- Inside a service robot's chest, this part joins both shell halves to the column and holds two loudspeakers.
- Datum: the column's axis, at the height of an M5 cross thread in its rear face; +y is rearward.
- Column: 30 x 30 mm.
- Front shell: threaded bosses end at y -3.5, x ±52, z -42 and +3; M3 screws come from behind.
- Rear shell: posts end at y 3.5, x ±52, z -30 and +15; their M3 screws need threads here.
- Speakers: 40 mm square frames, 2 mm thick, centred at x ±22, z -29, facing rearward with the frame's front at y 36.5. Screws on a 33 mm square; the body reaches 16 mm forward of the frame.
- Room inside the shell: x ±62, y -35 to 40.
- Load: a 50 N prod on the chest's tablet, up to 80 mm off centre, 48 mm up.
- 20 a year.

Shells, speakers and column meet at different depths, which suits one powder-printed PA12 piece.

A 42 mm square collar, 24 mm high, fits round the column and stops it twisting. One M5 screw sets its height and draws its rear wall tight; the hole is drilled to 5.2 mm because that screw also locates.

A bar 24 mm high and 7 mm thick reaches to lugs at x ±52. The off-centre prod loads one end with 50/2 + 4,000/104 = 63 N. At the collar, 31 mm inward, that gives about 10 MPa of bending; the twist is to be tested. The lugs have plain holes for the front shell and heat-set inserts for the rear one.

The speakers sit on a 3 mm baffle behind the column, so the rear shell comes off without any lead. A stay and a 3 mm web between the speakers tie the baffle to the collar. Small bosses give the speaker screws 8.5 mm of depth.

The part in CadQuery (millimetres):

```python
"""Chest rib, drawn at its height in the robot: the brief's datum is at x = y = 0, z = 1004."""

import cadquery as cq

SIDES = (1, -1)  # left, right
CLEAR = {2: 2.4, 2.5: 2.8, 2.9: 3.2, 3: 3.4, 4: 4.5, 5: 5.5, 8: 9}
INSERT_D = 4
TAPPING_PILOT = 2.3
DOWEL_FIT, DRILL_STOCK = {2: 2.2, 5: 5.2}, 0.05  # drilled holes in which a screw also locates; they are printed so much smaller
SHEET_T = 2
COLUMN_W = 30
COLLAR_W, COLLAR_H, COLLAR_PLAY = 42, 24, 0.3
COLLAR_WALL = (COLLAR_W - COLUMN_W) / 2
LUG_W = 12
LUG_T = 7
CHEST_RIB_Z, CHEST_LUG_X, CHEST_FRONT_Z, CHEST_REAR_Z = 992, 52, (962, 1007), (974, 1019)
SPEAKER_W, SPEAKER_PITCH, SPEAKER_AT, SPEAKER_HOLE = 40, 33, (22, 36.5, 975), 36.6  # on a baffle of the chest rib
BAFFLE_T = 3
BAFFLE_BOSS = (6, 8.5)
BAFFLE_STAY = 20


def block(xs, ys, zs):
    """A box between two values on each axis."""
    low = (min(xs), min(ys), min(zs))
    size = (max(xs) - low[0], max(ys) - low[1], max(zs) - low[2])
    return cq.Workplane("XY", origin=low).box(*size, centered=False)


def rods(points, d, y, length):
    """Cylinders at the given x and z, which run forward from y."""
    return cq.Workplane("XZ", origin=(0, y, 0)).pushPoints(points).circle(d / 2).extrude(length)


COLLAR_SCREW = (0, CHEST_RIB_Z + COLLAR_H / 2)
CHEST_FRONT_SCREWS = [(s * CHEST_LUG_X, z) for s in SIDES for z in CHEST_FRONT_Z]
CHEST_REAR_SCREWS = [(s * CHEST_LUG_X, z) for s in SIDES for z in CHEST_REAR_Z]
SPEAKERS = [(s * SPEAKER_AT[0], SPEAKER_AT[2]) for s in SIDES]
SPEAKER_SCREWS = [(x + i * SPEAKER_PITCH / 2, z + j * SPEAKER_PITCH / 2) for x, z in SPEAKERS for i in SIDES for j in SIDES]


def collar(piece, z0, z1, screw):
    """Adds a square collar to the piece that is being built; its screw sets the height, and draws the rear wall against the column."""
    inner = COLUMN_W / 2 + COLLAR_PLAY
    outside = cq.Workplane("XY", origin=(0, 0, z0)).rect(COLLAR_W, COLLAR_W).extrude(z1 - z0).edges("|Z").fillet(4)
    return (
        piece.union(outside)
        .cut(block((-inner, inner), (-inner - COLLAR_PLAY, COLUMN_W / 2), (z0 - 10, z1)))
        .cut(rods([screw], DOWEL_FIT[5] - DRILL_STOCK, COLLAR_W / 2, COLLAR_WALL))
    )


def make_chest_rib():
    """It carries both halves of the chest, and the loudspeakers on a baffle behind the column, so that no lead goes to a shell."""
    (x, y, z), half = SPEAKER_AT, SPEAKER_W / 2 + 1
    face = y - SHEET_T
    rib = block((-CHEST_LUG_X, CHEST_LUG_X), (-LUG_T / 2, LUG_T / 2), (CHEST_RIB_Z, CHEST_RIB_Z + COLLAR_H))
    for s in SIDES:
        rib = rib.union(block((s * CHEST_LUG_X - LUG_W / 2, s * CHEST_LUG_X + LUG_W / 2), (-LUG_T / 2, LUG_T / 2), (CHEST_FRONT_Z[0] - 6, CHEST_REAR_Z[1] + 6)))
    baffle = (
        cq.Workplane("XZ", origin=(0, face, z))
        .rect(2 * (x + half), 2 * half)
        .extrude(BAFFLE_T)
        .edges("|Y")
        .fillet(4)
    )
    stay = block((-BAFFLE_STAY / 2, BAFFLE_STAY / 2), (COLUMN_W / 2, face), (CHEST_RIB_Z, z + half))
    web = (
        cq.Workplane("YZ")
        .polyline([(face, z - half), (face, z + half), (COLUMN_W / 2 + 1, z + half), (COLUMN_W / 2 + 1, CHEST_RIB_Z - 4), (face - BAFFLE_T, z - half)])
        .close()
        .extrude(BAFFLE_T / 2, both=True)
    )
    rib = (
        rib.union(baffle.union(stay).union(web))
        .union(rods(SPEAKER_SCREWS, BAFFLE_BOSS[0], face, BAFFLE_BOSS[1]))
        .cut(rods(SPEAKERS, SPEAKER_HOLE, y, SHEET_T + BAFFLE_BOSS[1]))
        .cut(rods(SPEAKER_SCREWS, TAPPING_PILOT, face, BAFFLE_BOSS[1]))
    )
    rib = collar(rib, CHEST_RIB_Z, CHEST_RIB_Z + COLLAR_H, COLLAR_SCREW)
    return (
        rib.cut(rods(CHEST_FRONT_SCREWS, CLEAR[3], LUG_T / 2, LUG_T))
        .cut(rods(CHEST_REAR_SCREWS, INSERT_D, LUG_T / 2, LUG_T))
    )


result = make_chest_rib()
```
